Grease from a press unit's planetary gears must not reach the motor in front of them, so a holder is wanted for a 12 x 16 x 3 mm lip seal; it must draw out once the motor is off. It stands in a 36 mm bore of the aluminium reducer housing, sealed there by a 33 x 1.5 mm O-ring, between the motor's spigot face and the ring gear 34 mm behind that face. Measured from the spigot face, the sun gear's 16 mm hub turns from 5 to 18 mm, its ground 12 mm sealing land runs from 19.5 to 25 mm, and the 26 mm planet carrier begins at 31.4 mm; the sun reaches 6,000 rpm, the housing 70 °C, and 300 holders are needed a year.

This piece seals twice, on the turning sun and in the still housing, yet has to slide out. Its outside is 35.96 mm, 0.04 mm under the bore, and because it is 6061 aluminium like the housing, that clearance stays when both are warm. The O-ring's groove is 33.6 mm across, which leaves (36 - 33.6)/2 = 1.2 mm for a 1.5 mm cord, a squeeze of 20 %.

The length is 33.8 mm, so the motor seats on the reducer before it can squeeze the holder. A 2 mm lip stops the seal at 21 to 24 mm, within the ground land, in a seat with 0.02 mm of press. Behind it a 28 mm recess surrounds the front of the carrier, with 1.4 mm left ahead of it, so little grease can stray from the gears.

Outside, groove and seal seat are turned in one chucking. The front skirt, bored to 32 mm round the hub, has a 2 mm wall and is hollowed last, while the rest is already finished.

CAD program (build123d, mm):

```python
"""Seal holder. It shuts the gears' grease in, close in front of the carrier, and draws out once the motor is off.

Its origin is on its axis in its front end, 0.2 behind the motor's spigot face; y runs toward the ring gear.
"""

from build123d import *

RUNNING = 0.04
LIGHT_PRESS = 0.02
FLANGE_T = 10
BODY_L = 380
BODY_Y = FLANGE_T
CASE_Y = BODY_Y + BODY_L
SEAL_L = 3
PLATE_T = 6
PLATE_Y = CASE_Y - PLATE_T
REDUCER_L = 90
REDUCER_Y = PLATE_Y - REDUCER_L
RING_Y = REDUCER_Y + 37
CARRIER_D = 26
SUN_Y = REDUCER_Y + 8
SUN_HUB_L = 21
SUN_LAND_D = 12
GEAR_SEAL_D = 16
GEAR_SEAL_Y = SUN_Y + SUN_HUB_L - 2 - SEAL_L
SEAL_CUP_Y, SEAL_CUP_SKIRT, SEAL_CUP_LIP, SEAL_CUP_ROOM = REDUCER_Y + 3.2, 32, 2, 4  # the seal's holder, shut in by the motor's spigot
O_RING_GROOVE = (33.6, 2)
O_RING_Y = RING_Y - 7
MOTOR_SPIGOT_D = 36


def section(outside, inside=(), start=0, edge=0.4, axis=Axis.Y):
    """Half section of a turned piece. Steps are (diameter, where it ends[, chamfer]); every outer corner is chamfered."""

    def run(steps):
        points, at = [], start
        for d, to, *chamfered in steps:
            points += [(d / 2, along, chamfered[0] if chamfered else edge) for along in (at, to)]
            at = to
        return points

    outline = run(outside) + run(inside or [(0, outside[-1][1])])[::-1]
    points = []
    for k, (r, along, size) in enumerate(outline):
        here = Vector(r, along)
        come, go = here - Vector(outline[k - 1][:2]), Vector(outline[(k + 1) % len(outline)][:2]) - here
        size = min(size, round(0.4 * min(come.length, go.length), 1))
        if r and size and come.cross(go).Z > 0:
            points += [here - come.normalized() * size, here + go.normalized() * size]
        else:
            points.append(here)
    with BuildSketch(Plane.XY if axis == Axis.Y else Plane.XZ) as half:
        Polygon(*[(p.X, p.Y) for p in points], align=None)
    return half.sketch


end, seal, ring = RING_Y - SEAL_CUP_Y, GEAR_SEAL_Y - SEAL_CUP_Y, O_RING_Y - SEAL_CUP_Y
d, (groove_d, groove_w) = MOTOR_SPIGOT_D - RUNNING, O_RING_GROOVE
outside = [(d, ring - groove_w / 2, 0.2), (groove_d, ring + groove_w / 2), (d, end, 0.2)]
inside = [(SEAL_CUP_SKIRT, seal - SEAL_CUP_LIP), (SUN_LAND_D + 1, seal), (GEAR_SEAL_D - LIGHT_PRESS, end - SEAL_CUP_ROOM, 0.5), (CARRIER_D + 2, end)]
with BuildPart() as holder:
    revolve(section(outside, inside, edge=0.3), Axis.Y)

result = holder.part
```
